- Job: carries the emergency stop button of an outdoor machine, and holds two micro switches pressed until somebody pushes the button.
- Datum: foot of the guide, z up, on the button's axis.
- Guide: 23.5 mm long, bore 10.3 mm at the foot narrowing to 9.8 at the top, 13.8 mm outside at the foot.
- Button: its roof is at z 28.5. A 6 mm boss hangs from it to z 19, with a pilot for a 2.9 mm screw driven from below.
- Switch pins point down, 10.1 mm either side of the axis. Pressed, their 2 mm tips are at z 0; they need 0.75 N each.
- A spring pushes the button up with 4.3 N, 5.4 N when down. Travel is 4 mm.
- Room: switch washers begin 12.4 mm from the axis; a lid lies at z -10.
- No grease, and it must never stick. 8,000 a year.

Never sticking without grease decides the material: acetal slides dry and hardly swells in the wet. It is moulded, parted under the flange.

The flange is 24 mm across and 2.5 mm thick. That covers the switch tips, which reach 11.1 mm from the axis, and clears the washers by 0.4 mm. At rest it bears on the guide's foot and holds both pins in. The switches need 1.5 N together against 4.3 N from the spring. If the plunger breaks or falls out, the pins come free and the machine stops.

The stem is 10 mm at the flange and tapers by 0.6 degrees a side, like the guide. That is the mould's draft, and it makes the gap grow as the button goes down, so it can't wedge.

It is hollow from both ends, with walls of about 1.6 mm. The upper socket takes the button's boss, the lower one lets the screw head in, and a 2 mm web between them is what the screw clamps.

The part in CadQuery (millimetres):

```python
"""Stop plunger."""

import math
import cadquery as cq

RIB_DRAFT = 0.6
BOARD_CLEAR = 3.2
BOARD_BOSS = 6
STOP_TOP = 255.5
STOP_FLOOR = 241.5
STOP_STEM = 10
STOP_FLANGE = (24, 2.5)
STOP_FOOT = 224
STOP_SEAT = 243
SPRING_FITTED = STOP_TOP - 3 - STOP_FLOOR


def tan(degrees):
    return math.tan(math.radians(degrees))


def spun(profile):
    """The points (r, z) turned about an upright axis."""
    return cq.Workplane("XZ").polyline(profile).close().revolve(360, (0, 0, 0), (0, 1, 0))


def post(tip, root, d, draft=RIB_DRAFT):
    """A round that is d across at its tip and widens toward its root."""
    return spun([(0, tip), (d / 2, tip), (d / 2 + abs(root - tip) * tan(draft), root), (0, root)])


def stem_d(z):
    """The stop plunger's diameter at this height, at rest."""
    return STOP_STEM - 2 * (z - STOP_FOOT) * tan(RIB_DRAFT)


def make_stop_plunger():
    """Runs in the guide, and is screwed to the button from inside; z = 0 is the top of its flange."""
    (flange, thick), seat, top = STOP_FLANGE, STOP_SEAT - STOP_FOOT, STOP_FLOOR + SPRING_FITTED - 0.3
    tip, top = stem_d(top) / 2, top - STOP_FOOT
    plunger = spun([
        (0, -thick), (flange / 2, -thick), (flange / 2 - 0.1, 0), (STOP_STEM / 2, 0),
        (tip, top - 0.4), (tip - 0.4, top), (0, top),
    ])
    screw_hole = cq.Workplane("XY", origin=(0, 0, seat)).circle(BOARD_CLEAR / 2).extrude(3, both=True)
    return (
        plunger
        .cut(post(seat, top, BOARD_BOSS + 0.1))
        .cut(post(seat - 2, -thick, BOARD_BOSS + 0.4))
        .cut(screw_hole)
    )


result = make_stop_plunger()
```
